The hull of our survey drone is a shallow plastic tray, open below. Close it so that it stops twisting; 200 a year.

Datum: hull underside, x right, y back from midway between the legs. Half outline: (28,-127), (40,-115), (64,-97), (64,100), (36,117), (22,117), (20,137). M3 threads face down in the arm roots at (±61.9,-122.6), (±70.7,-108.0), (±57.8,-100.3), (±52.7,120.4), (±62.5,106.5), (±50.2,97.9), and in the leg mounts at x ±58.9, y -11, 0 and 11. The roots stand in 29.4 mm wide blocks that jut out at the corners, each centred on its outer two screws and ending 5.4 mm beyond them.

Posts come through at (±48,±20), 9 mm across, and at (±46,-66) and (±46,70), 11 mm. Wiring needs access. The belly cover can leave up to 2 mm of height.

Each arm tip lifts with 40 N, up to 352 mm from the middle of its 22 mm high root. It gets damp.

The arm's lift reaches the root as a couple: 40 N × 352 mm / 22 mm = 640 N, pulling in the plane of this plate. A flat sheet carries that well, so I laser-cut it from 1.52 mm 7075-T6 and anodise it against the damp.

The outline follows the hull 0.25 mm outside its nominal edge and runs out over the four root blocks, so that all eighteen screws land in it. The holes are 3.2 mm for M3.

Two large windows save mass, let the posts through and give access to the wiring. They leave a rim 11 mm wide along each side and a 20 mm band across the middle, which ties one leg mount to the other. If one side rim had to take the 640 N alone, the 15.5 mm² beside a leg screw's hole would see 41 MPa, low for this alloy. The window corners have 6 mm radii.

The model, in FreeCAD:

```python
"""Keel plate. Closes the hull to a box: it ties the four roots and both legs together from below.
z runs up from the plate's underside; the hull's underside rests on its top, at z = 1.52."""

import FreeCAD as App
import Part
from FreeCAD import Vector
from math import cos, radians, sin

RIGHT, UP = Vector(1, 0, 0), Vector(0, 0, 1)


def mirrored(half):
    """A closed outline from its right half."""
    return [*half, *[(-x, y) for x, y in reversed(half) if x]]


LOW_DRAFT = 0.6
KEEL_T = 1.52
KEEL_WINDOWS = [mirrored([(53, -10), (53, -76), (34, -96)]), mirrored([(53, 10), (53, 80), (30, 97)])]
HALF_W = 64
FRAME_WALL = 2.2
HULL_PLAN = mirrored([(28, -127), (40, -115), (HALF_W, -97), (HALF_W, 100), (36, 117), (22, 117), (20, 137)])
FRONT_MOTOR, FRONT_SWEEP, FRONT_REACH = (362, -293), -31, 325
REAR_MOTOR, REAR_SWEEP, REAR_REACH = (314, 293), 35, 293


def arm_root(motor, sweep, reach):
    """The frame of a right arm's root, with y towards the middle of the hull."""
    level = App.Placement(Vector(*motor, 0), App.Rotation(UP, sweep))
    return level * App.Placement(Vector(-reach, 0, 0), App.Rotation(RIGHT, 0 if sweep < 0 else 180))


ROOTS = [arm_root(FRONT_MOTOR, FRONT_SWEEP, FRONT_REACH),
         arm_root(REAR_MOTOR, REAR_SWEEP, REAR_REACH)]
SHANK_X = (-40, -14)
SHANK_W = 24
ROOT_SCREWS = [(-20, -8.5), (-20, 8.5), (-35, 8.5)]
NUT_PLATE_T = 6.35
NUT_PLATE_H = 22.9


def on_root(root, points, side):
    """Points of a root's frame in plan, on the right (1) or the left (-1)."""
    placed = [root.multVec(Vector(x, y, 0)) for x, y in points]
    return [(side * p.x, p.y) for p in placed]


KEEL_ROOT_SCREWS = [p for root in ROOTS for side in (1, -1) for p in on_root(root, ROOT_SCREWS, side)]

# The leg screws enter the nut plates, which lean with the hull's sides
LEG_SCREW_X = (HALF_W - (FRAME_WALL + NUT_PLATE_T / 2) * cos(radians(LOW_DRAFT))
               + (14.5 + NUT_PLATE_H / 2) * sin(radians(LOW_DRAFT)))
KEEL_LEG_SCREWS = [(side * LEG_SCREW_X, y) for side in (1, -1) for y in (-11, 0, 11)]


def outline(points):
    return Part.Face(Part.makePolygon([Vector(x, y, 0) for x, y in [*points, points[0]]]))


def corners(x, y):
    return [(x[0], y[0]), (x[1], y[0]), (x[1], y[1]), (x[0], y[1])]


def root_block_outline(root, side, grow=0):
    half = SHANK_W / 2 + 2.7 + grow
    return outline(on_root(root, corners((SHANK_X[0] - 4, SHANK_X[1] - 0.6), (-half, half)), side))


def window_cutter(points, corner):
    block = outline(points).extrude(UP * KEEL_T)
    upright = [e for e in block.Edges if e.BoundBox.ZLength > KEEL_T / 2]
    return block.makeFillet(corner, upright)


hull = outline(HULL_PLAN).makeOffset2D(0.25, join=2).extrude(UP * KEEL_T)
root_blocks = [root_block_outline(root, side, 0.25).extrude(UP * KEEL_T) for root in ROOTS for side in (1, -1)]
plate = hull.multiFuse(root_blocks).removeSplitter()

for window in KEEL_WINDOWS:
    plate = plate.cut(window_cutter(window, 6))
for x, y in KEEL_ROOT_SCREWS + KEEL_LEG_SCREWS:
    plate = plate.cut(Part.makeCylinder(1.6, KEEL_T, Vector(x, y, 0)))

result = plate
Part.show(result)
```
